- Closes the top and front of a connector box beside a turning table. It comes off to adjust a sensor.
- Datum: the base's side face (x = 0), the table's centre line (y = 0), the stage's underside (z = 0).
- The table's rim just reaches x = 0 and turns there, from z = 34.5 up to 43.
- Connector plate: x = 42.5 to 47, top edge at z = 37.1, front edge at y = −16.6. M2 threads at x = 44.75: in the top edge at y = 15, in the front edge at z = 20.5.
- Two pillars end at z = 37, at x = 15, y = −13 and 9.2.
- The floor's front edge is at y = −16.6, from z = 2 up.
- Motor flange: from y = 13 up to x = 16.5. The motor itself starts at y = 21. Both shift by up to 0.5 mm either way in y when the mesh of the table's worm gear is set.
- Load: a resting hand. Dry, indoors.
- 300 a year.

Neighbours already close the other sides, so two faces are enough: one sheet of 5052 aluminium, 0.91 mm thick, cut by laser and bent once.

The top is 46.3 × 37.9 mm and the front is 36 mm high, down to the floor's underside. The top lies at z = 38, beside the table's rim, so the sheet starts 0.7 mm away from it. A notch of 16.5 × 8.1 mm goes round the motor's flange, also with 0.7 mm of gap. The back edge is 0.6 mm off the motor. Setting the worm gear's mesh can bring flange and motor up to 0.5 mm nearer in y, which leaves 0.2 mm at the flange and 0.1 mm at the motor.

Two M2 screws hold it, both into the connector plate, so it comes off quickly. The end near the table has no screw. There the pillars end 0.1 mm beneath the sheet and support it when a hand rests on it.

The narrow gaps stay open. They keep fingers out but don't seal against dust.

The model, in FreeCAD:

```python
"""Box cover. From the outer corner of its bend, at the end toward the table.

The constants count x from the table's axis, so they are 45 mm more than the brief's.
"""

import math
import FreeCAD as App
import Part
from FreeCAD import Vector

CLEAR = {2: 2.4, 2.5: 2.9, 3: 3.4, 4: 4.5}  # clearance holes
BOX_FROM, BOX_TO = 45.7, 92
BOX_FRONT, BOX_BACK = -17.5, 20.4  # the motor needs room to move when the mesh is set
BOX_Z, BOX_TOP = 2, 38
STEP_X, STEP_Y = 62.2, 12.3  # the box steps round the housing's flange
COVER_T, PANEL_T = 0.91, 4.5
PANEL_MID = BOX_TO - PANEL_T / 2
COVER_TOP_HOLE = (PANEL_MID, 15, BOX_TOP)
COVER_SIDE_HOLE = (PANEL_MID, BOX_FRONT, 20.5)
PX = Vector(1, 0, 0)
PY = Vector(0, 1, 0)
NZ = Vector(0, 0, -1)


def moved(points, dx=0, dy=0, dz=0):
    return [Vector(x + dx, y + dy, z + dz) for x, y, z in points]


def bore(d, depth, point, direction):
    return Part.makeCylinder(d / 2, depth, point, direction)


def block(x0, x1, y0, y1, z0, z1):
    return Part.makeBox(x1 - x0, y1 - y0, z1 - z0, Vector(x0, y0, z0))


def bent_section(along, across, t):
    """Sheet bent square at an inner radius of its thickness; the outer corner is the origin, the legs are signed."""
    u, v = math.copysign(t, along), math.copysign(t, across)
    k = math.sqrt(0.5)
    a = Vector(0, along, 0)
    b = Vector(0, 2 * u, 0)
    b_c = Vector(0, 2 * u * (1 - k), 2 * v * (1 - k))
    c = Vector(0, 0, 2 * v)
    d = Vector(0, 0, across)
    e = Vector(0, u, across)
    f = Vector(0, u, 2 * v)
    f_g = Vector(0, u * (2 - k), v * (2 - k))
    g = Vector(0, 2 * u, v)
    h = Vector(0, along, v)
    section = [
        Part.LineSegment(a, b),
        Part.Arc(b, b_c, c),
        Part.LineSegment(c, d),
        Part.LineSegment(d, e),
        Part.LineSegment(e, f),
        Part.Arc(f, f_g, g),
        Part.LineSegment(g, h),
        Part.LineSegment(h, a),
    ]
    return Part.Face(Part.Wire([s.toShape() for s in section]))


top_hole, side_hole = moved([COVER_TOP_HOLE, COVER_SIDE_HOLE], -BOX_FROM, -BOX_FRONT, -BOX_TOP)
cover = bent_section(BOX_BACK - BOX_FRONT, BOX_Z - BOX_TOP, COVER_T).extrude(PX * (BOX_TO - BOX_FROM))
cover = cover.cut(block(0, STEP_X - BOX_FROM, STEP_Y - BOX_FRONT, BOX_BACK - BOX_FRONT, -COVER_T, 0))
for point, direction in ((top_hole, NZ), (side_hole, PY)):
    cover = cover.cut(bore(CLEAR[2], COVER_T, point, direction))

result = cover.removeSplitter()
Part.show(result)
```
